- Holds the 9-pin D-sub plug through which a lift's motor and limit sensors reach the controller.
- Datum: the motor's axis and the face of the plate that carries the motor; x sideways, z up, y out from the plate.
- It stands on the plate beside the motor, whose side is at x = 28.2. The plate ends at x = 50.
- M2.5 screws come through the plate at x = 39.5, z = ±6.5, and stand 4 mm out of it.
- Sensor leads come through the plate at x = 34.5, z = 0, in a Ø4.5 sleeve.
- Four motor leads in a Ø4 sleeve come from a socket at y = 66 and beyond; they need about 20 mm to bend. A grommet for a Ø6 hole guards them.
- Plug, facing +x: flange 30.8 x 12.5, body behind it 19 x 10.4, solder cups 7 mm deep, two M3 jack posts 25 mm apart.
- Loads: plugging by hand.
- 150 a year.

The box is a small block with one pocket, milled from 6061-T6 bar. It is 19 mm wide, which leaves 1.8 mm to the motor and 1 mm to the plate's edge. Its length of 42 mm leaves 24 mm for the motor leads to bend.

The pocket is 20 x 11.5 mm and opens toward the plug. It is 17.5 mm deep, so about 10 mm remains behind the solder cups for the wires, over a 1.5 mm floor. The end walls are 11 mm thick. They hold the M3 threads for the jack posts, 5 mm deep, and at the plate's end the two M2.5 threads, 5.3 mm deep for screws that reach 4.

The leads enter through the ends, low in the pocket: a Ø4.5 hole from the plate and a Ø6 hole for the grommet at the far end. They can be soldered with the plug outside and then folded in. A 0.6 mm chamfer runs round the plug's face.

The part in build123d (millimetres):

```python
"""Lift plug box. The origin lies on the plate's face, 30 mm beside the motor's axis; z points down as the box is fitted."""

from dataclasses import dataclass
from math import radians, tan
from build123d import *

X, Y, Z = Vector(1, 0, 0), Vector(0, 1, 0), Vector(0, 0, 1)
PITCH = {2: 0.4, 2.5: 0.45, 3: 0.5, 4: 0.7, 5: 0.8, 6: 1}
CORE = {2: 1.6, 2.5: 2.05, 3: 2.5, 4: 3.3, 5: 4.2, 6: 5}
POINT = 0.5 / tan(radians(59))  # a drill point's length over its diameter
EDGE = 0.6
RELIEF = 0.5
GROMMET = (4.2, 6, 7.5)
LEAD_BUSH = (3, 4.5, 12)
DSUB_POSTS = 25
DSUB_POCKET = (11.5, 20)
LIFT_BOX = (19, 42)
BOX_H = 19
BOX_SCREWS = 6.5
BOX_FLOOR = 1.5
BOX_WAY = 4.5
WAY_D = LEAD_BUSH[1]
BOX_DIMPLE = (1.5, 6, 3)  # in the top of the lift's box: diameter, x, y


def block(x, y, z, r=0, mode=Mode.ADD):
    """A block between the limits x, y and z, with upright corners of radius r."""
    with BuildSketch(Plane.XY.offset(min(z))) as plan:
        with Locations((sum(x) / 2, sum(y) / 2)):
            Rectangle(abs(x[1] - x[0]), abs(y[1] - y[0]))
        if r:
            fillet(plan.vertices(), r)
    extrude(plan.sketch, abs(z[1] - z[0]), mode=mode)


def both(half):
    return -half, half


def section(points):
    """The half section through (diameter, z) points."""
    return Face(Wire.make_polygon([(d / 2, 0, z) for d, z in points]))


def outer_edges(part, axis, end):
    return part.faces().sort_by(axis)[end].outer_wire().edges()


@dataclass(frozen=True)
class Holes:
    """Holes of one kind: their mouths, the way in, and the full diameter's depth."""
    name: str
    kind: str  # tap, drill, ream or bore
    d: float
    mouths: list
    into: Vector
    depth: float
    through: bool = True
    head: tuple = ()  # counterbore: diameter, depth
    sink: float = 0  # countersink's diameter

    @property
    def drilled(self):
        """The drill's diameter, and how deep its full diameter goes."""
        if self.kind == "tap":
            return CORE[self.d], self.depth + (0 if self.through else 1.5 * PITCH[self.d] + 0.1)
        if self.kind == "ream":
            return round(self.d - 0.2, 1), self.depth + (0 if self.through else 0.6)
        return self.d, self.depth

    def cutter(self):
        d, depth = self.drilled
        if self.head:
            mouth = [(self.head[0], 0), self.head, (self.d, self.head[1])]
        else:
            mouth = [(self.sink, 0), (self.d, (self.sink - self.d) / 2)] if self.sink else [(self.d, 0)]
        end = [(0, self.depth)]
        if not self.through and self.kind != "bore":
            end = [(d, self.depth), (d, depth)] * (d != self.d) + [(0, depth + POINT * d)]
        return Solid.revolve(section([(0, 0), *mouth, (self.d, self.depth), *end]), 360, Axis.Z)

    def seats(self, depth=None):
        """Where the screws' heads bear, or what stands so deep in the holes."""
        depth = (self.head[1] if self.head else 0) if depth is None else depth
        return [Plane(Vector(p) + self.into * depth, z_dir=-self.into).location for p in self.mouths]


def tapped(name, m, mouths, into, depth, through=False):
    return Holes(name, "tap", m, mouths, into, depth, through)


def drilled(name, d, mouths, into, depth, through=True):
    return Holes(name, "drill", d, mouths, into, depth, through)


def table(*holes):
    return {h.name: h for h in holes}


def drill(holes):
    for h in holes.values():
        add([Plane(p, z_dir=h.into) * h.cutter() for p in h.mouths], mode=Mode.SUBTRACT)


def box_holes(wide, long):
    end, (dimple, *place) = (long - DSUB_POCKET[1]) / 2 + 2, BOX_DIMPLE
    return table(tapped("jack posts", 3, [(wide, long / 2 + y, 0) for y in both(DSUB_POSTS / 2)], -X, 5),
                 tapped("fixing", 2.5, [(wide / 2, 0, z) for z in both(BOX_SCREWS)], Y, 5.3),
                 drilled("sensor leads", WAY_D, [(BOX_WAY, 0, 0)], Y, end),
                 drilled("motor leads", GROMMET[1], [(BOX_WAY, long, 0)], -Y, end),
                 *[drilled("dimple", dimple, [(*place, -BOX_H / 2)], Z, RELIEF, False)] * ((wide, long) == LIFT_BOX))


def plug_box(wide, long):
    """It stands on its end y = 0; the plug sits on the face x = wide."""
    with BuildPart() as box:
        block((0, wide), (0, long), both(BOX_H / 2))
        chamfer(outer_edges(box, Axis.X, -1), EDGE)
        with BuildSketch(Plane.YZ.offset(wide)):
            with Locations((long / 2, 0)):
                RectangleRounded(DSUB_POCKET[1], DSUB_POCKET[0], 3.2)
        extrude(amount=BOX_FLOOR - wide, mode=Mode.SUBTRACT)
        drill(box_holes(wide, long))
    return box.part


result = plug_box(*LIFT_BOX)
```
